- Sits between a servo motor and the reducer that turns a robot arm on its base, and centres one on the other within 0.025 mm.
- Datum: the motor's flange face, on the shaft's axis.
- Motor, below: pilot 70 mm, 3 mm high; four M6 screws on a 90 mm circle, reaching 10 mm past the face; shaft 19 mm, 32 mm long, of which 18 mm or more must stand in the reducer.
- Reducer, above: recess 100 mm across and 3 mm deep; flange 133 mm; sixteen M5 screws on a 123 mm circle, each motor screw midway between two of them. An O-ring of 104 mm bore lies in its face.
- Base: a ledge with a 112 mm opening. The M5 screws clamp reducer and part on to it, in a 133.1 mm bore.
- Load through the clamped rim: 433 N·m of twist, 950 N·m of tilt.
- The reducer's grease must not reach the motor.
- 100 a year.

Centring comes first, so the two fits that matter are turned in one chucking: the 70 mm bore for the motor's pilot and a 99.98 mm spigot for the reducer's recess. The spigot is 2.5 mm high in a 3 mm recess, so the flange faces meet and not the spigot's end. The 132.8 mm rim stands free in the base and can't fight the spigot.

The rim is 12 mm thick. That leaves 20 mm of shaft in the reducer. With the spigot the M6 threads run through 14.5 mm, of which the screws use 10, or 1.7 diameters in 6061-T6.

The twist passes by friction under the M5 screws: 433 / 0.0615 = 7.0 kN, or 440 N a screw.

A step in the bore's mouth, 74 mm across and 1.15 mm deep, takes a 1.5 mm O-ring round the motor's pilot and keeps the grease from leaking out between pilot and bore. The ring leaves two ways open. The four M6 threads run through to the grease and come out beyond this ring, so their screws must be set in medium thread locker, which seals them. And through the 70 mm bore the grease runs down on to the motor's face, where only a seal on the shaft can keep it out of the motor and its brake: whoever specifies the motor is asked for the version with an oil seal on its 19 mm shaft, a common option. That seal sits inside the motor's 70 mm pilot, so this part needs no seat for it. The hole circles are milled.

The part in FreeCAD (millimetres):

```python
"""Base adapter."""

import math
import FreeCAD as App
import Part
from FreeCAD import Vector

CLEAR = {5: 5.5}


def ring(d, count, start=0):
    return [(d / 2 * math.cos(a), d / 2 * math.sin(a)) for a in (math.radians(start + 360 * k / count) for k in range(count))]


def rod(d, z0, z1, x, y):
    return Part.makeCylinder(d / 2, z1 - z0, Vector(x, y, z0))


def stepped(outside, inside, edge):
    """The half section of a turned piece from rows (diameter, from, to), with every outer corner broken."""
    points = [(d / 2, z) for d, a, b in outside for z in (a, b)]
    points += [(d / 2, z) for d, a, b in inside for z in (a, b)][::-1]
    out = []
    for a, b, c in zip(points[-1:] + points, points, points[1:] + points[:1]):
        if (b[0] - a[0]) * (c[1] - b[1]) - (b[1] - a[1]) * (c[0] - b[0]) > 0:
            out += [tuple(v + (w - v) * edge / math.dist(b, p) for v, w in zip(b, p)) for p in (a, c)]
        else:
            out.append(b)
    return out


O_GROOVE = {1.5: (2, 1.15)}  # width and depth for each cord: a quarter of squeeze

# The servo
SERVO_CIRCLE, SERVO_SCREW, SERVO_COUNT = 90, 6, 4
PILOT = 70

# The reducer
FLANGE_D = 133
CIRCLE, COUNT, SCREW = 123, 16, 5
RECESS = (100, 3)  # an open unit's pilot for the motor adapter: diameter, depth
CORD = 1.5  # of the O-ring round it

ADAPTER = 12  # thickness of the plate between motor and reducer

# Its spigot in the reducer and its bore for the motor centre the input within 0.025; the rim stands free. An O-ring lies in the bore's mouth.
top = ADAPTER + RECESS[1] - 0.5
width, depth = O_GROOVE[CORD]
profile = stepped(
    [(FLANGE_D - 0.2, 0, ADAPTER), (RECESS[0] - 0.02, ADAPTER, top)],
    [(PILOT + 2 * width, 0, depth), (PILOT, depth, top)],
    0.3,
)

cuts = [rod(CLEAR[SCREW], -1, ADAPTER + 1, x, y) for x, y in ring(CIRCLE, COUNT, 180 / COUNT)]
cuts += [rod(SERVO_SCREW, -1, top + 1, x, y) for x, y in ring(SERVO_CIRCLE, SERVO_COUNT, 45)]

section = Part.Face(Part.makePolygon([Vector(r, 0, z) for r, z in profile + profile[:1]]))
part = section.revolve(Vector(0, 0, 0), Vector(0, 0, 1), 360)

result = part.cut(cuts)
Part.show(result)
```
